The front guard of a textile cutter swings on this piece by hand and must stay where it is put. Stacked outward from the head's boss face are a 0.5 mm shim, the guard's eye, 3.5 mm thick with an 8 mm bore, and two disc springs of 16 x 8.2 mm, which press with 280 N when the pair is squeezed to 1.7 mm. Flush with the boss face, the end of a 10 mm steel axle offers an M5 hole threaded 8.5 mm deep. Five hundred are needed a year, for use in lint and oil.

The friction must not depend on how hard someone tightens the screw, so I use a shoulder. It seats on the axle's end and is 0.5 + 3.5 + 1.7 = 5.7 mm long, which squeezes the springs to exactly the height that gives 280 N.

The shoulder is 7.92 mm in diameter and leaves the guard's eye 0.08 mm of play. The 15 mm head bears on the outer disc spring close to its rim. The M5 stud is 7 mm long and stays clear of the hole's end.

It is turned from free-cutting steel and nickel-plated against damp lint. The weakest section is the 3.8 mm thread relief under the shoulder, where the springs add 280 / 11.3 = 25 MPa to the tightening load. A slot 1.6 mm wide and 1.5 mm deep takes a screwdriver.

The model, in FreeCAD:

```python
"""Pivot screw."""

import FreeCAD as App
import Part
from FreeCAD import Vector

PITCH = 0.8  # ISO metric coarse, M5
RELIEF = 1.5  # width of a thread's relief
ARM_T = 3.5
PIVOT_D = 8
PIVOT_STUD = 7
SHIM_T = 0.5
DISC_H = 0.85

shoulder = SHIM_T + ARM_T + 2 * DISC_H

# A thread from its chamfered tip up to a relief under the shoulder.
tip = 0.6 * PITCH
stud = Part.makeCone(5 / 2 - tip, 5 / 2, tip, Vector(0, 0, -PIVOT_STUD)).multiFuse([
    Part.makeCylinder(5 / 2, PIVOT_STUD - RELIEF - tip, Vector(0, 0, tip - PIVOT_STUD)),
    Part.makeCylinder((5 - 1.5 * PITCH) / 2, RELIEF, Vector(0, 0, -RELIEF)),
])

top = shoulder + 3
screw = stud.multiFuse([
    Part.makeCylinder((PIVOT_D - 0.08) / 2, shoulder),
    Part.makeCylinder(15 / 2, 3 - 0.5, Vector(0, 0, shoulder)),
    Part.makeCone(15 / 2, 15 / 2 - 0.5, 0.5, Vector(0, 0, top - 0.5)),
]).removeSplitter()

slot = Part.makeBox(16, 1.6, 1.5 + 1, Vector(-16 / 2, -1.6 / 2, top - 1.5))
screw = screw.cut(slot)

result = screw
Part.show(result)
```
